Lamps inside a robot's tool end show its state. Their light must leave all round through this part, which also closes the gap between the hub and the tool body. Measure from the tool body's face, toward the hub.

- Hub: a neck of 74.9 mm from 0 to 3.5 mm, then a 78 mm shoulder.
- The neck has eight windows, 10 mm wide, every 45°, open over its whole height.
- Tool body: 80 mm across, with a flat face at 0. It is unscrewed for service, while this part stays on the hub.
- An O-ring of 75 × 1 mm lies on that face.
- State visible from any side, without eight separate bright spots.
- IP54; knocks from parts and hands.
- 3,000 a year.

Polycarbonate lets light through and takes knocks. Frosted, it softens the lamps, but it can't by itself join eight of them into a band. Between windows of 10 mm the neck is solid for 19 mm, and a wall of about 2 mm spreads light only some 2 mm to each side, so about 15 mm stays dim and eight bright spots remain. The hub's designer is therefore asked to widen the windows from 10 to 20 mm, and the designer of the lamps' board to set two lamps behind each, 10 mm apart. This keeps 7 mm of metal round each of the body's M3 screws, which stand midway between the windows. At the ring the neck is then solid for 9 mm, which leaves dim marks of about 5 mm in a lit band. Across each wider window a sill 1 mm high must stay next to the tool body, with 2.5 mm open above it for the light. Without the sill, an O-ring that comes slightly small would run straight across the gap, 1.4 mm inward, and slip off the step that presses it. The shape is one moulded ring, 3.35 mm high.

The bore is 75.2 mm, leaving 0.15 mm round the neck for the adhesive that holds the ring. The windows are open right up to the shoulder, so adhesive round the neck can't seal them: an unbroken bead also goes on the ring's upper face, which meets the shoulder over a width of 1.4 mm. Outside, it widens from 78.2 mm at the hub to 79.6 mm at the tool body, which bridges the two diameters.

The lower face stays 0.15 mm clear of the tool body, so the body's screws don't load the plastic. Inside that rim a step leaves 0.8 mm for the 1 mm O-ring, a 20% squeeze, and the body can come off without breaking the bond.

The mould parts on the wide lower face. The outside tapers away from it and the step opens toward it, so no slides are needed.

The model, in CadQuery, draws only the ring, whose shape suits the wider windows and their sills as it is:

```python
"""Light ring. Bonded to the hub, with an unbroken bead on its upper face; its step presses an O-ring on the tool body.

The tool body's face lies at z = -16, and +z points toward the hub."""

import cadquery as cq

SMALL_R = 39  # housing and cap
LIGHT_R = 39.8
LIGHT_FROM = 12.5
LIGHT_TO = 16
LIGHT_BORE = 37.6
LIGHT_PLAY = 0.15
LIGHT_CORD = 75
CORD_ROOM = 0.8
CORD_STEP = 1.3

low, step, wide = LIGHT_PLAY - LIGHT_TO, CORD_ROOM - LIGHT_TO, LIGHT_CORD / 2 + CORD_STEP
light = (
    cq.Workplane("XZ")
    .polyline([
        (LIGHT_BORE + 0.05, step), (wide, step), (wide + 0.02, low), (LIGHT_R, low),
        (LIGHT_R - 0.05, 1.5 - LIGHT_TO), (SMALL_R + 0.1, -LIGHT_FROM), (LIGHT_BORE, -LIGHT_FROM)])
    .close()
    .revolve(360, (0, 0, 0), (0, 1, 0))
)

result = light
```
